This ring holds a sealed window in an ISO-K 63 vacuum port; we need 600 a year. Heights are from its vacuum face. It is 95 mm across and 12 mm thick, with a centring recess 70 mm across and 4.5 mm deep, and a 5.3 mm O-ring seals on the face outside that. Claws need a groove in the air face, 90 mm at its outer wall and 2 mm deep; a 3 mm wire circlip sits round the edge at 5.5 mm.

The window comes on a 0.5 mm sleeve of sealing alloy, inserted from the air side. Its neck, 39 mm outside, starts at 0.5 mm and must be joined gas-tight there. From 3.4 mm it widens to 41 mm, then to a 48 mm rim with its underside at 7.4 mm, and must move freely. The sleeve grows 5 ppm/K, bakes reach 150 °C, and air pushes it chamberward with 186 N.

I use 304L, which welds well and suits vacuum. It grows 17 ppm/K, so a bake widens it 12e-6 × 130 × 39 = 0.06 mm more than the neck. I therefore cut a relief groove 2.5 mm deep round the bore. It leaves a lip 0.5 mm thick and 2 mm high, level with the neck's edge, so two equal edges melt together and the lip gives with the heat. The lip's bore is 39.05 mm, with a lead-in on the air side.

Above it the bore steps to 43 and 49.5 mm, which clears the cup by 1 mm and the rim by 0.75 mm a side. The step's floor at 6.5 mm stays 0.9 mm below the rim.

The ring is turned from bar. The three face grooves are turned too, each 6.5 mm wide, which leaves room for a 3 mm face-grooving tool. The vacuum side is turned last, so sealing face, centring diameter and lip bore share one chucking.

CAD program (FreeCAD, mm):

```python
"""Flange."""

import math

import FreeCAD as App
import Part
from FreeCAD import Vector

FLANGE_D = 95
FLANGE_H = 12
CLAW_GROOVE_OD = 90  # takes the ISO-K claws of sizes 63 to 100
GROOVE_W = 6.5  # all three face grooves
CLAW_GROOVE_DEPTH = 2
CLIP_GROOVE_R = 1.6  # takes the 3 mm wire circlip of a loose ISO-F bolt ring
CLIP_GROOVE_Z = 5.5
RING_GROOVE_OD = 70  # takes the ISO 63 centring ring, whose O-ring seals on the land outside it
RING_GROOVE_DEPTH = 4.5
MOUTH_D = 49.5
STEP_Z = 6.5  # floor of the mouth
POCKET_D = 43  # lower step of the bore, in which the sleeve flexes
LEDGE_Z = 3.5  # floor of the pocket
EDGE_BREAK = 0.3
GROOVE_CORNER_R = 0.3
BORE_CORNER_R = 0.5
WELD_Z = 0.5
RELIEF_DEPTH = 2.5  # groove that frees the lip from the flange's mass
NECK_PLAY = 0.05
WALL = 0.5
VIEW_D = 38
CLAW_GROOVE_ID = CLAW_GROOVE_OD - 2 * GROOVE_W
CLAW_FLOOR_Z = FLANGE_H - CLAW_GROOVE_DEPTH
RING_GROOVE_ID = RING_GROOVE_OD - 2 * GROOVE_W
LIP_ID = VIEW_D + 2 * WALL + NECK_PLAY
LIP_OD = LIP_ID + 2 * WALL
RELIEF_OD = LIP_OD + 2 * GROOVE_W


def point(d, z):
    """The point of the half section at this diameter and height."""
    return Vector(d / 2, 0, z)


def corners(shape, z, *diameters):
    """The circular edges at one height and these diameters."""
    return [
        e
        for e in shape.Edges
        if isinstance(e.Curve, Part.Circle)
        and abs(e.Curve.Center.z - z) < 1e-4
        and any(abs(2 * e.Curve.Radius - d) < 1e-4 for d in diameters)
    ]


# Stepped bore, with a lead-in for the sleeve's neck
bore = [
    point(MOUTH_D, FLANGE_H),
    point(MOUTH_D, STEP_Z),
    point(POCKET_D, STEP_Z),
    point(POCKET_D, LEDGE_Z),
    point(LIP_ID, LEDGE_Z),
]
# Weld lip and its relief groove
lip = [
    point(LIP_ID, WELD_Z),
    point(LIP_OD, WELD_Z),
    point(LIP_OD, RELIEF_DEPTH),
    point(RELIEF_OD, RELIEF_DEPTH),
    point(RELIEF_OD, 0),
]
# Claw groove in the air face, centring groove in the vacuum face
claw_groove = [
    point(CLAW_GROOVE_OD, FLANGE_H),
    point(CLAW_GROOVE_OD, CLAW_FLOOR_Z),
    point(CLAW_GROOVE_ID, CLAW_FLOOR_Z),
    point(CLAW_GROOVE_ID, FLANGE_H),
]
ring_groove = [
    point(RING_GROOVE_ID, 0),
    point(RING_GROOVE_ID, RING_GROOVE_DEPTH),
    point(RING_GROOVE_OD, RING_GROOVE_DEPTH),
    point(RING_GROOVE_OD, 0),
]
# Circlip groove round the edge, its mouth rounded
clip_centre = point(FLANGE_D, CLIP_GROOVE_Z)
clip_reach = math.sqrt((CLIP_GROOVE_R + EDGE_BREAK) ** 2 - EDGE_BREAK**2)
clip_rims = []
clip_ends = []
clip_arcs = []
for side in (-1, 1):
    rim = clip_centre + Vector(0, 0, side * clip_reach)
    centre = rim - Vector(EDGE_BREAK, 0, 0)
    inward = (clip_centre - centre).normalize()
    middle = centre + (Vector(1, 0, 0) + inward).normalize() * EDGE_BREAK
    end = centre + inward * EDGE_BREAK
    clip_rims.append(rim)
    clip_ends.append(end)
    clip_arcs.append(Part.Arc(rim, middle, end).toShape())
clip_floor = Part.Arc(clip_ends[0], clip_centre - Vector(CLIP_GROOVE_R, 0, 0), clip_ends[1]).toShape()

outline = Part.makePolygon(
    [clip_rims[1], point(FLANGE_D, FLANGE_H)]
    + claw_groove
    + bore
    + lip
    + ring_groove
    + [point(FLANGE_D, 0), clip_rims[0]]
)
section = Part.Face(Part.Wire(outline.Edges + [clip_arcs[0], clip_floor, clip_arcs[1]]))
flange = section.revolve(Vector(0, 0, 0), Vector(0, 0, 1), 360)

flange = flange.makeFillet(
    BORE_CORNER_R,
    corners(flange, STEP_Z, MOUTH_D) + corners(flange, LEDGE_Z, POCKET_D),
)
flange = flange.makeFillet(
    GROOVE_CORNER_R,
    corners(flange, RELIEF_DEPTH, LIP_OD, RELIEF_OD)
    + corners(flange, CLAW_FLOOR_Z, CLAW_GROOVE_ID, CLAW_GROOVE_OD)
    + corners(flange, RING_GROOVE_DEPTH, RING_GROOVE_ID, RING_GROOVE_OD),
)
# Broken edges
flange = flange.makeChamfer(
    EDGE_BREAK,
    corners(flange, STEP_Z, POCKET_D)
    + corners(flange, LEDGE_Z, LIP_ID)
    + corners(flange, FLANGE_H, MOUTH_D, CLAW_GROOVE_ID, CLAW_GROOVE_OD, FLANGE_D)
    + corners(flange, 0, RELIEF_OD, RING_GROOVE_ID, RING_GROOVE_OD, FLANGE_D),
)

result = flange
Part.show(result)
```
